Design the fixed half of a drone's folding arm joint. The datum is the tube's axis directly above the pivot, x outward, in mm.

- The inner arm, a 40 x 36 tube, ends at x = -12 and must be fixed for good. Cross bolts of 6.5 mm are available.
- The pivot is a 6.5 mm post across the arm, 27 below the axis.
- The outer arm is a 40 mm tube with a hinge fitting 40 wide. It swings down 100 degrees and needs a stop there.
- A hand-turned sleeve locks the joint. It needs a 48 mm round with a 52 x 6 thread, three turns from x = 38, and a taper to 44.6 between x = 67 and 76. The fitting completes the underside of this round.
- A rotor 510 out lifts with 190 N.
- Leads pass through the middle.
- Outdoors, spray mist; 1,800 a year.

Thrust should close this joint, so the nose is a roof that the outer tube presses up into, open underneath for the fold. The tip takes 190 x 510 / 76 = 1.3 kN. Where the opening reaches full height, about 43 mm behind the tip, the C-shaped section, whose 3.8 mm wall thins to 2.4 mm at its lower edges, sees roughly 40 MPa. Glass-filled nylon can carry that, subject to a load test. The opening runs out on a 12 mm radius because its edges are in tension there.

At 1,800 a year, moulding pays for the thread, lugs and stops in one piece. The inner tube's seat is 53 mm long and tapers half a degree, which frees the core and leaves a wedge for epoxy. Two cross bolts at x = -54 and -25 back up the bond. Pockets above and behind the fork keep the walls even. Three pads stop the folded arm, one in the middle and one at each side.

CAD program (FreeCAD, mm):

```python
"""Hinge socket."""

import math
import FreeCAD as App
import Part
from FreeCAD import Vector

DRAFT = 1
FOLD_DROP = 27
TUBE_D = 40
SOCKET_BACK, TUBE_END, FORK_BACK, NOSE_FROM, NOSE_TAPER, NOSE_END = -65, -12, -9, 20, 67, 76
SOCKET_D, NOSE_D, NOSE_TIP_D, NOSE_CUT, NEST_D, WIRE_WAY = 47, 48, 44.6, -8, 40.4, 35
NOSE_RUN_OUT, NOSE_BLEND, HEEL_RIB = 12, 2, (4.5, -17.5)
SOCKET_RIBS, RIB_H, RIB_W, SOCKET_POSTS = (-63.8, -46, -34), 0.9, 2, (-54, -25)
LUG_HALF, SADDLE_FROM, SADDLE_HALF, SADDLE_TOP, SADDLE_WALL, HEEL_PAD = 26, -2, 15, 26, 3.2, (-27, 5, 24.5)
LUG = [(SADDLE_FROM, 32), (SADDLE_FROM, 10), (-7, -9), (-21, -19), (-13, -41), (16, -41), (NOSE_FROM, -35), (NOSE_FROM, 32)]
LUG_CORNER = 3
POST_HOLE = 6.6
POST_BOSS = 11
THREAD_D, THREAD_PITCH, THREAD_FROM, THREAD_TURNS, THREAD_CREST = 52, 6, 38, 3, 1.2
FITTING_HALF = 20


def tan(angle):
    return math.tan(math.radians(angle))


def four(x, y):
    return [(x, y), (-x, y), (-x, -y), (x, -y)]


X = Vector(1, 0, 0)
Y = Vector(0, 1, 0)
Z = Vector(0, 0, 1)


def on_xz(points, y=0):
    return [Vector(x, y, z) for x, z in points]


def on_yz(points, x=0):
    return [Vector(x, y, z) for y, z in points]


def outline(points):
    return Part.makePolygon([*points, points[0]])


def prism(points, way):
    return Part.Face(outline(points)).extrude(way)


def turned(profile):
    """A solid of (x, radius) about X."""
    return Part.Face(outline(on_xz(profile))).revolve(Vector(), X, 360)


def rod(at, way, d, length):
    return Part.makeCylinder(d / 2, length, Vector(*at), way)


def block(x, y, z):
    return Part.makeBox(x[1] - x[0], y[1] - y[0], z[1] - z[0], Vector(x[0], y[0], z[0]))


def both(half):
    return -half, half


def joined(shape, pieces):
    for piece in pieces:
        shape = shape.fuse(piece).removeSplitter()
    return shape


def helix(start, turns, outer, land, inner):
    """A 60 degree thread about X with a flat of width land at its outer diameter, half a turn to a solid."""
    flank = (outer - inner) / 2 * tan(30)
    ridge = outline(on_xz([(inner / 2, -land / 2 - flank), (outer / 2, -land / 2), (outer / 2, land / 2), (inner / 2, land / 2 + flank)]))
    path = Part.Wire(Part.makeHelix(THREAD_PITCH, THREAD_PITCH / 2, outer / 2))
    half = path.makePipeShell([ridge], True, True)
    return [
        half.rotated(Vector(), Z, 90 + 180 * i).translated(Z * (start + i * THREAD_PITCH / 2)).rotated(Vector(), Y, 90)
        for i in range(round(2 * turns))
    ]


def threaded_nose():
    """The round that the socket's nose and the fitting's shell share."""
    nose = turned([(0, 0), (0, NOSE_D / 2), (NOSE_TAPER, NOSE_D / 2), (NOSE_END, NOSE_TIP_D / 2), (NOSE_END, 0)])
    return joined(nose, helix(THREAD_FROM, THREAD_TURNS, THREAD_D, THREAD_CREST, NOSE_D - 1))


def lug_section(y):
    """The lug's rounded outline at y, which the draft shrinks away from the middle."""
    inset = abs(y) * tan(DRAFT)
    points = on_xz(LUG, y)
    corners = []
    for i, point in enumerate(points):
        into = (point - points[i - 1]).normalize()
        out = (points(i + 1) if callable(points) else points[(i + 1) % len(points)]) - point
        out.normalize()
        n1, n2 = into.cross(Y), out.cross(Y)  # both point into the lug
        side = math.copysign(1, n1.dot(out))
        centre = point + (n1 + n2) * (side * LUG_CORNER / (1 + n1.dot(n2)))
        reach = side * LUG_CORNER - inset
        corners.append([centre - n * reach for n in (n1, (n1 + n2).normalize(), n2)])
    edges = []
    for i, corner in enumerate(corners):
        edges.append(Part.makeLine(corners[i - 1][2], corner[0]))
        edges.append(Part.Arc(*corner).toShape())
    return Part.Wire(edges)


SADDLE = [(0, SADDLE_TOP + SADDLE_HALF * tan(DRAFT)), *[(side * y, z) for side in (-1, 1) for y, z in [(SADDLE_HALF, SADDLE_TOP), (LUG_HALF, 10), (LUG_HALF, -2 * FOLD_DROP)][::-side]]]
HEEL_STOPS = [(0, both(HEEL_PAD[1])), *((HEEL_RIB[1], sorted([side * (FITTING_HALF - HEEL_RIB[0]), side * (FITTING_HALF + 1)])) for side in (-1, 1))]  # one in the middle and one for each cheek of the fitting


def fork_room():
    """The nest for the outer tube, open downward between the lugs, with the pockets that keep the walls even."""
    nest, depth, wall = NEST_D / 2, 60, SADDLE_WALL

    def gap(*top):
        """A section that widens downward from its right-hand upper corners."""
        half = [*top, (nest + depth * tan(DRAFT / 2), -depth)]
        return half + [(-y, z) for y, z in half[::-1]]

    def up_to(x, z, far):
        """A block from far to a drafted end, which is at x at the height z."""
        low, high = -depth - 1, nest + 1
        lean = math.copysign(tan(DRAFT), far - x)
        profile = [(far, low), (x + (low - z) * lean, low), (x + (high - z) * lean, high), (far, high)]
        return prism(on_xz(profile, -LUG_HALF), Y * (2 * LUG_HALF))

    behind = prism(on_yz(gap((nest, 0)), HEEL_PAD[0] - 1), X * (FORK_BACK - wall - HEEL_PAD[0] + 1))
    behind = behind.common(up_to(FORK_BACK - wall, -HEEL_PAD[2], HEEL_PAD[0] - 2))
    behind = behind.cut(rod((SOCKET_BACK, 0, 0), X, SOCKET_D, -SOCKET_BACK))
    for end, span in HEEL_STOPS:
        behind = behind.cut(block((HEEL_PAD[0], end), span, (-HEEL_PAD[2], 0)))

    start = FORK_BACK - 2
    arch = Part.Arc(Vector(start, -nest, 0), Vector(start, 0, nest), Vector(start, nest, 0)).toShape()
    sides = Part.makePolygon(on_yz(gap((nest, 0)), start))
    room = Part.Face(Part.Wire([arch, *sides.Edges])).extrude(X * (NOSE_END - FORK_BACK + 22))
    room = room.common(up_to(FORK_BACK, -FOLD_DROP, NOSE_END + 21))

    heel = prism(on_yz(gap((nest + HEEL_PAD[2] * tan(DRAFT / 2), -HEEL_PAD[2]))), X * (HEEL_PAD[0] - 1))

    length, width, height = NOSE_FROM - SADDLE_FROM - 2 * wall, 2 * nest - 0.1, SADDLE_TOP - wall
    sections = []
    for z in (0, height):
        inset = z * tan(DRAFT)
        sections.append(outline([Vector((NOSE_FROM + SADDLE_FROM) / 2 + x, y, z) for x, y in four(length / 2 - inset, width / 2 - inset)]))
    inside = [(y - math.copysign(wall, y) * bool(y), z - wall / 2) for y, z in SADDLE]
    saddle = Part.makeLoft(sections, True, True).common(prism(on_yz(inside, -NOSE_FROM), X * (2 * NOSE_FROM)))

    relief = block((NOSE_FROM + 0.5, NOSE_END + 20), both(THREAD_D / 2 + 4), (-depth, NOSE_CUT))
    corner = Vector(NOSE_FROM + 0.5, 0, NOSE_CUT)
    relief = relief.makeFillet(NOSE_RUN_OUT, [e for e in relief.Edges if e.CenterOfMass.distanceToPoint(corner) < 0.01])
    return joined(room, [heel, behind, saddle, relief])


def socket_bore():
    """The inner tube's seat, whose taper holds the epoxy, and the way for the leads."""
    seat, start = TUBE_D / 2 + 0.05, SOCKET_BACK - 20
    return turned([(start, 0), (start, seat + (TUBE_END - start) * tan(DRAFT / 2)), (TUBE_END, seat), (TUBE_END, WIRE_WAY / 2 + 0.1), (FORK_BACK + 2, WIRE_WAY / 2), (FORK_BACK + 2, 0)])


barrel = SOCKET_D / 2
ribs = [point for x in SOCKET_RIBS for point in ((x - RIB_W / 2, barrel), (x - RIB_W / 4, barrel + RIB_H), (x + RIB_W / 4, barrel + RIB_H), (x + RIB_W / 2, barrel))]

socket = Part.makeLoft([lug_section(y) for y in (-LUG_HALF, 0, LUG_HALF)], True, True)
socket = socket.common(prism(on_yz(SADDLE, -2 * NOSE_FROM), X * (4 * NOSE_FROM)))
pieces = [
    threaded_nose(),
    turned([(SOCKET_BACK, 0), (SOCKET_BACK, barrel), *ribs, (1, barrel), (1, 0)]),
]
for angle in (-50, 50):
    bead = block((SOCKET_RIBS[0], SADDLE_FROM + 1), both(0.7), both(0.7))
    pieces.append(bead.rotated(Vector(), X, 45).translated(Z * (barrel - 0.3)).rotated(Vector(), X, angle))
pieces.append(block((HEEL_PAD[0], 0), both(FITTING_HALF + 1), (-HEEL_PAD[2], NOSE_CUT)))
pieces.append(turned([(NOSE_FROM - 1, 0), (NOSE_FROM - 1, NOSE_D / 2 + 0.8 * NOSE_BLEND), (NOSE_FROM + 2 * NOSE_BLEND, NOSE_D / 2 - 0.05), (NOSE_FROM + 2 * NOSE_BLEND, 0)]))
for x in SOCKET_POSTS:
    pieces.append(rod((x, -LUG_HALF, 0), Y, POST_BOSS, 2 * LUG_HALF))
socket = joined(socket, pieces)

for x, z in [*[(x, 0) for x in SOCKET_POSTS], (0, -FOLD_DROP)]:
    socket = socket.cut(rod((x, -LUG_HALF - 1, z), Y, POST_HOLE, 2 * LUG_HALF + 2))
socket = socket.cut(fork_room()).cut(socket_bore())

result = socket.removeSplitter()
Part.show(result)
```
